This plate hangs a shoulder drive from a riser. Datum: the drive's vertical axis at its output face, x away from the riser, z up.

- **Drive:** flange 93 mm, seated at z = 23; pilot 72 mm below it; six M5 on 82 mm. The motor rises above.
- **Riser:** top face at z = 27, ending at x = -164. M6 threads at x = -218 and -175, y = ±13; 5 mm dowels at x = -196, y = ±14.
- **Turning yoke below:** its top is at z = 1.5. Over its arm leave 25 mm for a finger. Its 10 mm lug, at radius 43, swings from -180° to -50° (from +x). Padded M6 stops, 12 mm across and 6.5 mm high, must catch it 3° beyond each end, shut in from fingers.

The load is 20 kg on the axis, 54 N m of tilt and 82 N m of drive torque. 20 a year.

The drive wants a seat at z = 23, but a finger needs the space up to 26.5 over the yoke. One flat plate cannot do both. So the plate is cranked: a 14 mm hub sits low round the drive, and a 24 mm arm starts at z = 27, leaving 25.5 mm. A curved wall behind the flange joins them.

It is milled from 7075-T6, on both sides, and anodised. The arm is 52 mm wide. At the riser's edge it sees 20 × 9.81 × 0.164 + 54 = 86 N m, or 17 MPa. Across the pilot bore, with two M5 holes in line, 33 x 14 mm remain and 54 N m gives 50 MPa, not counting the skirt or the drive's own flange.

The stop threads sit 82.7° either side of the lug's mid-travel. A skirt hangs 6.5 mm below the hub and leaves 1 mm to the yoke, too little for a finger. A plain ring 2.5 mm thick would shut in the stops, but the hub would overhang it by 5 mm at the sides and 9 mm toward the riser, only 7.5 mm above the yoke's arm, which could catch a fingertip there. So the skirt's outside is the hub's own edge, a radius of 57.5 mm about x = -4, and 1 mm is left there too. This makes the skirt 3.5 mm thick in front and 11.5 mm toward the riser.

CAD program (FreeCAD, mm):

```python
"""Swing drive plate. z = 0 is the hub's underside, 9 mm above the drive's output face."""

import FreeCAD as App
import Part
from FreeCAD import Vector
from math import asin, cos, degrees, radians, sin

CLEAR = {2.5: 2.9, 3: 3.4, 4: 4.5, 5: 5.5, 6: 6.6, 8: 9, 10: 11}
COUNTERBORE = {2.5: 5, 3: 6, 4: 8, 5: 9.5, 6: 11, 8: 14}
CAP_HEAD = {2.5: (4.5, 2), 3: (5.5, 2.5), 4: (7, 3), 5: (8.5, 4), 6: (10, 5), 8: (13, 6), 10: (16, 8)}  # head, key
LEAD_IN = 0.5
SLIDING = 0.01
RISER_REACH, RISER_W, RISER_TOP = 266, 44, (28, 102)  # the riser's x starts at the middle of its foot, 266 mm behind the drive's axis
RISER_HEAD = [(x, y) for x in (48, 91) for y in (-13, 13)]
HEAD_DOWELS = [(70, -14), (70, 14)]
SWING_ARM_T, SWING_CRANK, SWING_WEB = 24, 18, 10  # the cranked arm leaves a finger 25 mm over the yoke (ISO 13854)


class SIZE_20:
    flange = 93
    pilot = 72
    plate = 14
    circle = 82
    screw = 5
    stop = 6
    skirt = 2.5


STOP_GAP = 7.5
SKIRT_GAP = 1
OVERRUN = 3


class J1:
    low = -90
    high = 40


def middle(axis):
    return (axis.low + axis.high) / 2


def polar(radius, angle):
    return radius * cos(radians(angle)), radius * sin(radians(angle))


def stop_radius(d):
    return d.pilot / 2 + d.stop + 1


def skirt_radius(d):
    return stop_radius(d) + d.stop + SKIRT_GAP + d.skirt


def stop_angle(axis, radius, m, lug):
    """From the middle of the range to each padded stop, which is two threads across and meets a round lug."""
    return (axis.high - axis.low) / 2 + OVERRUN + 2 * degrees(asin((2 * m + lug) / 4 / radius))


def spots(points, z=0):
    return [Vector(x, y, z) for x, y in points]


def circle_of(diameter, count, start=0):
    return [polar(diameter / 2, start + 360 * k / count) for k in range(count)]


def shifted(points, by):
    return [(x + by[0], y + by[1]) for x, y in points]


def drill(shape, at, diameter, depth):
    for top_point in at:
        shape = shape.cut(Part.makeCylinder(diameter / 2, depth, top_point - Vector(0, 0, depth)))
    return shape


def clear(shape, at, m, depth, sink=0):
    shape = drill(shape, at, CLEAR[m], depth)
    if sink:
        shape = drill(shape, at, COUNTERBORE[m], sink)
    return shape


def bore(shape, at, diameter, depth):
    """A seat with its lead-in."""
    shape = drill(shape, [at], diameter, depth)
    return shape.cut(Part.makeCone(diameter / 2 - LEAD_IN, diameter / 2 + LEAD_IN, 2 * LEAD_IN, at - Vector(0, 0, 2 * LEAD_IN)))


def boss(diameter, z0, z1, x=0):
    return Part.makeCylinder(diameter / 2, z1 - z0, Vector(x, 0, z0))


def drive_seat(shape, d, clock, axis):
    """In the plate that carries a drive: pilot bore, bolt circle and, from below, the holes of two stops."""
    shape = bore(shape, Vector(0, 0, d.plate), d.pilot, d.plate)
    shape = drill(shape, spots(circle_of(d.circle, 6, clock), d.plate), d.screw, d.plate)
    swing = stop_angle(axis, stop_radius(d), d.stop, CAP_HEAD[d.stop][0])
    stops = [polar(stop_radius(d), clock + side * swing) for side in (-1, 1)]
    return drill(shape, spots(stops, d.plate), d.stop, d.plate)


d, tail, width = SIZE_20, RISER_REACH - RISER_TOP[0], RISER_W + 8
hub, radius, top = 1 - SWING_WEB / 2, skirt_radius(d) + SWING_WEB / 2, SWING_CRANK + SWING_ARM_T

# Arm, with its end corners and its junctions with the hub rounded
arm = Part.makeBox(tail, width, SWING_ARM_T, Vector(-tail, -width / 2, SWING_CRANK))
arm = arm.fuse(boss(2 * radius, SWING_CRANK, top, hub)).removeSplitter()
uprights = [e for e in arm.Edges if e.BoundBox.ZLength > SWING_ARM_T / 2 and e.CenterOfMass.x < hub]
arm = arm.makeFillet(10, uprights)

p = arm.fuse(boss(2 * radius, SKIRT_GAP - STOP_GAP, SWING_CRANK, hub)).removeSplitter()  # its edge is also the skirt's outside, so that no ledge over the yoke can catch a finger

# Room for the drive's flange, open to the front
p = p.cut(boss(d.flange + 3, d.plate, top + 1))
p = p.cut(Part.makeBox(radius + 32, 2 * radius + 2, top + 1 - d.plate, Vector(-32, -radius - 1, d.plate)))

# Inside of the stop skirt
p = p.cut(boss(2 * (skirt_radius(d) - d.skirt), -STOP_GAP, 0))

p = drive_seat(p, d, middle(J1) - 90, J1)
p = clear(p, spots(shifted(RISER_HEAD, (-RISER_REACH, 0)), top), 6, SWING_ARM_T, 9)
# Dowel holes, 10 deep from the arm's underside
p = drill(p, spots(shifted(HEAD_DOWELS, (-RISER_REACH, 0)), SWING_CRANK + 10), 5 + SLIDING, 10)

result = p.removeSplitter()
Part.show(result)
```
